A laboratory bath needs a loose lid over its opening, which is 162 mm wide and 152 long in a flat stainless deck. Measure from the opening's centre. A plate across the deck begins 106 mm behind it, and the deck ends 139 mm in front and 125 mm to each side.

Under the lid hangs a separate liner that steers it home. The liner is 167 x 157 mm at its widest and centred on the opening, and its flat top must lie 8 mm above the deck. One pair of screws, 3.5 mm, holds lid, liner and a handle together, at 47 mm left and right and 11 mm in front of the centre.

Steam and glycol at up to 90 °C reach it. Liner and handle weigh 0.3 kg, and the whole must lift with less than 10 N. We build 1,500 a year.

Less than 10 N means about 1 kg in all, so the lid may weigh some 0.7 kg. In 1 mm stainless 304 it comes to 0.40 kg, and the whole lifts with 7 N. The sheet is laser-cut and bent.

It is a shallow tray turned upside down, 214 x 208 mm, with a 9 mm rim on all four sides. The rim stiffens the thin sheet and stands on the deck, and less the sheet's 1 mm it sets the liner's top at the required 8 mm. The corners are closed to a hairline and left unwelded.

The lid's centre is at the handle, 11 mm in front of the opening's centre, so it lifts level or nearly so. It overlaps the opening by 26 mm at each side, 17 at the rear and 39 at the front, and stays 13 mm clear of the plate behind. Two 3.9 mm holes pass the handle's screws.

The part in CadQuery (millimetres):

```python
"""Lid. The origin is the middle of its top face, 11 mm in front of the opening's centre and 9 mm above the deck; y runs to the front."""

import math

import cadquery as cq

THIN = 1
BEND_R = 1.5

LID_W = 214
LID_L = 208
LID_H = 9
HANDLE_SCREWS = [(-47, 0), (47, 0)]

bend = BEND_R + THIN
flat_w = LID_W - 2 * bend
flat_l = LID_L - 2 * bend
wider = BEND_R - 0.2  # corners are closed to a hairline and not welded


def flange(plane, edge, length):
    """A right-angled bend and its leg; edge is the distance to the line where the outer faces would meet."""
    x = edge - bend
    diagonal = math.sqrt(0.5)
    corner = (
        cq.Workplane(plane)
        .moveTo(x, 0)
        .threePointArc((x + bend * diagonal, -bend + bend * diagonal), (edge, -bend))
        .lineTo(edge - THIN, -bend)
        .threePointArc((x + BEND_R * diagonal, -bend + BEND_R * diagonal), (x, -THIN))
        .close()
        .extrude(length / 2, both=True)
    )
    leg = (
        cq.Workplane(plane)
        .center(edge - THIN / 2, -(bend + LID_H) / 2)
        .rect(THIN, LID_H - bend)
        .extrude(length / 2 + wider, both=True)
    )
    return corner.union(leg)


side = flange("XZ", LID_W / 2, flat_l)
front = flange("YZ", LID_L / 2, flat_w)

lid = (
    cq.Workplane("XY")
    .box(flat_w, flat_l, THIN, centered=(True, True, False))
    .translate((0, 0, -THIN))
    .union(side)
    .union(side.rotate((0, 0, 0), (0, 0, 1), 180))
    .union(front)
    .union(front.rotate((0, 0, 0), (0, 0, 1), 180))
)

lid = (
    lid.faces(">Z")
    .workplane(origin=(0, 0, 0))
    .pushPoints(HANDLE_SCREWS)
    .hole(3.9)
)

result = lid
```
